A servo motor's stator is held by a housing that also carries its heat, up to 26 W, forward to the flange. The drive electronics sit on top. Distances run back from the front joint face, and from the shaft axis.

- Stator: 49.95 mm outside, from 3.5 to 16.5 mm; a key 3 wide and 1.2 high at -60°. Reaction torque 0.30 N m.
- Flange at 0: spigot 49.97 mm, 2 long. Bearing carrier at 30 mm: spigot 48.97 mm, 2 long.
- Four M3 screws run from carrier to flange at radius 27.2, at ±28° and 180 ±28°. A 3 mm dowel enters from each end at radius 27.3, -60°.
- Top: a flat seat 28.58 above the axis. M2.5 screws at 3.5 and 26.5 mm, 14 either side; 2 mm pins, 5 deep, at 22 mm, 14 either side.
- M5 heads, 8.5 mm across, and their key pass along the corners on a 47.14 mm square.
- Needed: 10,000 a year.

Every feature but the bores and the top holes runs the full length, so the body is a 30 mm slice of 6063 extrusion. It has no draft to bore away and conducts heat well.

The section has a raw bore of 48 mm. Open channels 3.7 mm wide pass the M3 screws without 30 mm drilling, and one of 3.3 mm takes the key and both dowels; it has a mirrored twin. The corners are relieved to 6 mm radius round the mounting screws, which leaves 2.3 mm of wall at the thinnest between relief and bore.

One chucking bores 50 mm from the front and 49 mm from the rear, so both end pieces line up. The step between them lies at 16.5 mm and stops the stator. The stator has 0.025 mm a side for adhesive, a thin film for the heat to cross.

The top is milled true to the bores. Its M2.5 threads are 5.2 mm long; the drill ends about 1.1 mm short of the bore.

CAD program (build123d, mm):

```python
"""Body.

z = 0 is the front joint face and the body runs toward -z; seen from the front, +x is right, +y is up, and angles run from +x toward +y.
STACK_X, TRAY_SCREW_X and BOX_DOWEL_X count from the flange's mounting face, FLANGE_L ahead of the joint face.
"""

import math
from build123d import *

FRAME = 57.15
MOUNT_PITCH = 47.14
RELIEF_R, RELIEF_EDGE = 6, 1.5  # corner reliefs for the mounting screws and their key
LEAD_IN = 0.4  # on spigots, bores and seats
TIE_R, TIE_ANGLE = 27.2, 28  # tie screws
KEY_R, KEY_ANGLE = 27.3, -60  # channel that clocks flange, stator and carrier
DOWEL_DEEP = 5
FLANGE_L = 10  # with its skirt
BODY_L = 30
BODY_RAW_BORE, BODY_BORE, BODY_REAR_BORE = 48, 50, 49
TIE_CHANNEL, KEY_CHANNEL = 3.7, 3.3  # as extruded
BODY_THREAD_L = 5.2
SHEETS, SHEET_T = 26, 0.5
STACK_L = SHEETS * SHEET_T
STACK_X = -13.5  # its front face
TRAY_SCREW_X, BOX_DOWEL_X, TRAY_SCREW_Y = (-13.5, -36.5), -32, 14  # they hold the tray on the body, metal on metal
BOX_DOWEL_D = 2
METRIC = {2: (0.4, 2.4, 3.8, 2, 1.5), 2.5: (0.45, 2.9, 4.5, 2.5, 2), 3: (0.5, 3.4, 5.5, 3, 2.5)}
SMALL = 2.5
DRILL_POINT = 140
HANG = (Align.CENTER, Align.CENTER, Align.MAX)


def polar(r, degrees):
    return r * math.cos(math.radians(degrees)), r * math.sin(math.radians(degrees))


def slope(height, degrees):
    return height * math.tan(math.radians(degrees))


TIE_ANGLES = (TIE_ANGLE, 180 - TIE_ANGLE, 180 + TIE_ANGLE, -TIE_ANGLE)
TRAY_SCREWS = [(x, side * TRAY_SCREW_Y) for x in TRAY_SCREW_X for side in (-1, 1)]
BOX_DOWELS = [(BOX_DOWEL_X, side * TRAY_SCREW_Y) for side in (-1, 1)]


def half_section(points):
    """A closed (radius, z) outline, to be revolved about z."""
    with BuildSketch(Plane.XZ) as section:
        with BuildLine():
            Polyline(*points, close=True)
        make_face()
    return section.sketch


def tap_drill_depth(d, thread_l):
    return thread_l + 1.6 * METRIC[d][0]


def blind_thread(d, thread_l):
    """What drill and tap take out of a blind hole, from z = 0 down."""
    core, deep = (d - METRIC[d][0]) / 2, tap_drill_depth(d, thread_l)
    with BuildPart() as hole:
        revolve(half_section([(0, 0), (d / 2 + 0.2, 0), (d / 2, -0.2), (d / 2, -thread_l), (core, -thread_l), (core, -deep),
                              (0, -deep - slope(core, 90 - DRILL_POINT / 2))]), Axis.Z)
    return hole.part


def frame_outline(inset=0.0, edge=RELIEF_EDGE, drop=0.0):
    """The square of the frame with its four corner reliefs; drop: how much lower its top lies."""
    side = FRAME - 2 * inset
    with BuildSketch() as outline:
        with Locations((0, -drop / 2)):
            Rectangle(side, side - drop)
        with GridLocations(MOUNT_PITCH + 2 * RELIEF_R, MOUNT_PITCH + 2 * RELIEF_R, 2, 2):
            RectangleRounded(4 * RELIEF_R + 2 * inset, 4 * RELIEF_R + 2 * inset, RELIEF_R + inset, mode=Mode.SUBTRACT)
        fillet([v for v in outline.vertices() if max(abs(v.X), -v.Y, v.Y + drop) > side / 2 - 0.01], edge)
    return outline.sketch


def body_profile():
    """The extruded section: open channels take the tie screws, and the dowels and stator key."""
    with BuildSketch() as profile:
        add(frame_outline())
        Circle(BODY_RAW_BORE / 2, mode=Mode.SUBTRACT)
        for reach, width, angles in ((TIE_R, TIE_CHANNEL, TIE_ANGLES), (KEY_R, KEY_CHANNEL, (KEY_ANGLE, 180 - KEY_ANGLE))):
            with Locations(*[Location(polar(reach - 3, a), a) for a in angles]):
                SlotCenterToCenter(6, width, mode=Mode.SUBTRACT)
        fillet([v for v in profile.vertices() if abs(math.hypot(v.X, v.Y) - BODY_RAW_BORE / 2) < 0.01 and abs(v.Y) > 1], 0.4)
    return profile.sketch


front, rear, shoulder = BODY_BORE / 2, BODY_REAR_BORE / 2, STACK_X - STACK_L + FLANGE_L
with BuildPart() as body:
    extrude(body_profile(), amount=-BODY_L)
    revolve(half_section([(0, 0), (front + LEAD_IN, 0), (front, -LEAD_IN), (front, shoulder), (rear, shoulder),
                          (rear, LEAD_IN - BODY_L), (rear + LEAD_IN, -BODY_L), (0, -BODY_L)]), Axis.Z, mode=Mode.SUBTRACT)
    with Locations(*[Location((y, FRAME / 2, x + FLANGE_L), (-90, 0, 0)) for x, y in TRAY_SCREWS]):
        add(blind_thread(SMALL, BODY_THREAD_L), mode=Mode.SUBTRACT)
    with Locations(*[Location((y, FRAME / 2, x + FLANGE_L), (-90, 0, 0)) for x, y in BOX_DOWELS]):
        Cylinder(BOX_DOWEL_D / 2, DOWEL_DEEP + 0.5, align=HANG, mode=Mode.SUBTRACT)

result = body.part
```
